- An upright cross plate in a welded tower. It holds one end of a bearing boss between the tower's two side cheeks.
- Datum: the boss's axis. The boss is 50 mm outside and passes through the plate.
- A shelf lies 41 mm below the datum; the plate stands on it.
- The cheeks' inner faces are 134 mm to each side, upright to 29 mm below the datum. From there they lean inward by 109 mm in 219 of height, with an inner bend radius of 8 mm.
- A small shelf for cable couplers will rest on the plate's top edge.
- Load: up to 9,600 N sideways from the boss, in the plate's plane, and up to 2,000 N along the boss, when the machine pulls the head through concrete. A second cross plate, at the boss's other end, shares this pull.
- Wet concrete and hosing. One per machine, 300 a year.

Most of the load lies in the plate's plane, and the pull along the boss is small enough for a thin flat sheet welded round its edge. I cut it by laser from 4 mm S235.

Below, it fills the full 268 mm between the cheeks. Then it follows their lean, with an 8 mm radius at the knee to match their bend, so the weld gap stays even. The two lower corners are cut off by 5 mm to clear the weld between shelf and cheek.

The boss passes through a 50.4 mm hole. Only 15.8 mm of plate fits below it, so I carry the plate up to 62 mm above the axis, which leaves 36.8 mm over the hole. Together they give 210 mm² at the weakest section. Even if all 9,600 N crossed it, the stress would be 46 MPa. The pull along the boss bends the plate. If this plate took all 2,000 N, and only on a strip 50 mm wide between hole and shelf, the moment would be 2,000 × 15.8 / 2 = 15,800 N mm on a section modulus of 133 mm³, or 119 MPa. Both together make 165 MPa, below the 235 MPa at which S235 yields. The top edge is straight and about 177 mm long, a plain seat for the coupler shelf.

The model, in build123d:

```python
"""Tower web."""

from build123d import *

PLATE_R = 8
STRAP = 4
POST_GAP = 50
YOKE_PIN = (-1070, 478)
HEAD_Z = 236
TOWER_X = 134
TOWER_KNEE = 213
TOWER_NECK = 432
SHELF_Z = 437
TOWER_WEB_TOP_Z = 540
TOWER_BOSS_D = 50


def outline(corners, plane=Plane.XY):
    """A sketch through corners (u, v) or (u, v, radius)."""
    points = [c[:2] for c in corners]
    area = sum(a[0] * b[1] - b[0] * a[1] for a, b in zip(points, points[1:] + points[:1]))
    with BuildSketch() as sketch:
        Polygon(*(points if area > 0 else points[::-1]), align=None)
        for corner in corners:
            if len(corner) > 2:
                fillet(sketch.vertices().sort_by_distance((*corner[:2], 0))[0], corner[2])
    return plane * sketch.sketch


def holes(d, places, depth=None):
    with Locations(*places):
        Hole(d / 2, depth)


def plate(corners, t, bores=()):
    """A flat piece on z = 0 with holes (d, u, v)."""
    with BuildPart() as piece:
        extrude(outline(corners), t)
        for d, u, v in bores:
            holes(d, [(u, v)])
    return piece.part


bores = ()

low, knee, top = SHELF_Z - YOKE_PIN[1], HEAD_Z + TOWER_KNEE - YOKE_PIN[1], TOWER_WEB_TOP_Z - YOKE_PIN[1]
x = TOWER_X - (top - knee) * (TOWER_X - POST_GAP / 2) / (TOWER_NECK - TOWER_KNEE)
half = [(TOWER_X - 5, low), (TOWER_X, low + 5), (TOWER_X, knee, PLATE_R), (x, top)]

result = plate(half + [(-c[0], *c[1:]) for c in half[::-1]], STRAP, [(TOWER_BOSS_D + 0.4, 0, 0), *bores])
```
